An oven door is opened by pushing up a plastic latch 8 mm thick, and this part guides the latch on the door's flat steel inner plate and holds its return spring. Taking the stem's centre line and the door's lower edge as datum, the stem is 18 mm wide and ends at height 79, with a spring of 5.5 mm diameter and 12 mm length above it; a finger piece reaches 41 mm to the left below height 15, the bolt sits 5 mm to the right, and the latch must stop after 5 mm of lift. The door's bottom sheet reaches up to height 1, and the inner plate begins at height 13. An insulation pad fills the space more than 31 mm to the left above height 32, a flange stands 15 mm to the right and the oven's frame 22 mm behind the plate; it is warm there, and 1,000 are made a year.

Jamming decides the shape, since the finger pushes about 25 mm to the side of the stem. A guide of length L jams above a friction of L/(2 x 25). I guide the stem over about 55 mm, which puts the limit at 1.1, far above plastic on aluminium.

The housing is milled from 6061 in two set-ups. Its pocket is 8.2 mm deep and open towards the door plate, which becomes the fourth sliding face, and the stem has 0.1 mm on each side. At height 20 the pocket steps in, and there the latch's shoulder stops after 5 mm. A narrower pocket of 8.5 mm above the stem keeps the spring upright.

Outside, the block is 58 mm wide at the finger piece. Above height 31 it narrows to 40 mm to pass the insulation, and one screw sits on each level. At 11 mm thick it leaves 2.8 mm over the latch and ample room to the oven's frame.

The model, in FreeCAD:

```python
"""Latch housing. The stem's centre line is at x = 413, the door's lower edge at z = 31 and the plate's face at y = 10; y runs towards the oven."""

import FreeCAD as App
import Part
from FreeCAD import Vector


def about(middle, size):
    return (middle - size / 2, middle + size / 2)


CLEAR = {2: 2.4, 2.5: 2.9, 2.9: 3.4, 3: 3.4, 3.5: 4, 4: 4.5, 5: 5.5, 6: 6.6}
DOOR_Z = (31, 393)
DOOR_PLATE_Y = 10
BOLT_X, FINGER_X, LATCH_T, LATCH_LIFT = (414, 422), (372, 404), 8, 5
STEM_X, LATCH_SHOULDER, LATCH_TOP, HOUSING_T = (FINGER_X[1], BOLT_X[1]), 46, 110, LATCH_T + 3
LATCH_SPRING_X = sum(STEM_X) / 2
LATCH_SPRING_L = 12
LATCH_SCREWS = [Vector(x, DOOR_PLATE_Y + HOUSING_T, z) for x, z in [(378, 56.5), (394, LATCH_TOP + 5)]]


def rect(us, vs):
    return [(us[0], vs[0]), (us[1], vs[0]), (us[1], vs[1]), (us[0], vs[1])]


def sketch(level, shape, r):
    """A square-cornered outline in x and z, with corners of radius r (or of their own third number)."""
    points = [Vector(c[0], level, c[1]) for c in shape]
    arcs = []
    for i, here in enumerate(points):
        radius = (*shape[i], r)[2]
        before, after = points[i - 1], points[(i + 1) % len(points)]
        start = here + (before - here).normalize() * radius
        end = here + (after - here).normalize() * radius
        centre = start + end - here
        middle = centre + (here - centre).normalize() * radius
        arcs.append((start, middle, end))
    edges = []
    for i, (start, middle, end) in enumerate(arcs):
        edges.append(Part.Arc(start, middle, end).toShape())
        edges.append(Part.LineSegment(end, arcs[(i + 1) % len(arcs)][0]).toShape())
    return Part.Face(Part.Wire(edges))


def prism(span, shape, r):
    """An extrusion along y between the two levels of span."""
    return sketch(span[0], shape, r).extrude(Vector(0, span[1] - span[0], 0))


def holes(places, d, depth):
    """Holes for the screws at these places."""
    return [Part.makeCylinder(d / 2, depth, place, Vector(0, -1, 0)) for place in places]


(left, right), low, knee, top = (FINGER_X[0] - 4, STEM_X[1] + 4), DOOR_Z[0] + 3, LATCH_SHOULDER + 16, LATCH_TOP + LATCH_SPRING_L + 4
housing = prism((DOOR_PLATE_Y, DOOR_PLATE_Y + HOUSING_T), [(left, low), (right, low), (right, top), (STEM_X[0] - 18, top), (STEM_X[0] - 18, knee, 4.5), (left, knee)], r=2)
pocket, guide, stop, end = (DOOR_PLATE_Y, DOOR_PLATE_Y + LATCH_T + 0.2), (STEM_X[0] - 0.1, STEM_X[1] + 0.1), LATCH_SHOULDER + LATCH_LIFT, LATCH_TOP + LATCH_LIFT + 0.5
housing = housing.cut(prism(pocket, [(FINGER_X[0] - 0.5, low - 6), (guide[1], low - 6), (guide[1], end), (guide[0], end), (guide[0], stop, 2.5), (FINGER_X[0] - 0.5, stop)], r=1.6))
housing = housing.cut(prism(pocket, rect(about(LATCH_SPRING_X, 8.5), (LATCH_TOP, LATCH_TOP + LATCH_SPRING_L)), r=1.6))
for hole in holes(LATCH_SCREWS, CLEAR[3.5], HOUSING_T):
    housing = housing.cut(hole)

result = housing.removeSplitter()
Part.show(result)
```
